- Sets the preload of two opposed taper roller bearings on the spindle of an indexing table.
- Sits on a 45 mm journal, between the small end of the lower bearing's inner ring and the web of a wheel fixed to the spindle, whose bore opens to 47 mm at that face and has a 14 mm keyway running out through it.
- The inner ring's end face is 55.7 mm across; the roller cage begins outside it.
- The gap is 7.75 mm with nominal bearings. Bearing widths and fits lengthen it by 0.1 to 0.65 mm from one table to the next.
- Wanted preload: 0.03 mm.
- The spindle nut clamps it with up to 47 kN.
- Runs in oil. 300 a year.

No fixed length can give 0.03 mm of preload when the gap varies by half a millimetre. So the spacer is a plain ring that is easy to grind: turned from C45 tube 0.9 mm too long, fitted once, measured, and ground on both faces to suit its own table. The nominal length is 7.75 mm.

The bore is 45.1 mm and slips over the journal, since the ring only has to carry axial load. The outside is 53 mm, which stays on the bearing ring's 55.7 mm face and clear of the cage. With its 0.3 mm chamfers the ring bears on the web from 47 to 52.4 mm, about 383 mm² without the keyway, so 47 kN press it with 123 MPa. Unhardened C45 carries that.

The model, in CadQuery:

```python
"""Bearing spacer. Drawn for nominal bearings; each is ground to suit its own table, for 0.03 of preload."""

import cadquery as cq

LOWER = dict(bore=45, od=85, t=20.75, b=19, c=16, rollers=19, angle=14.9, lean=13.1, apex=129.4)  # 30209
LOWER_Z = 36
SPACER_OD, SPACER_Z = 53, LOWER_Z - LOWER["t"] + LOWER["b"]
WHEEL_WEB_Z = 42

spacer = (
    cq.Workplane("XY")
    .circle(SPACER_OD / 2)
    .circle((LOWER["bore"] + 0.1) / 2)
    .extrude(WHEEL_WEB_Z - SPACER_Z)
    .edges("%CIRCLE")
    .chamfer(0.3)
)

result = spacer
```
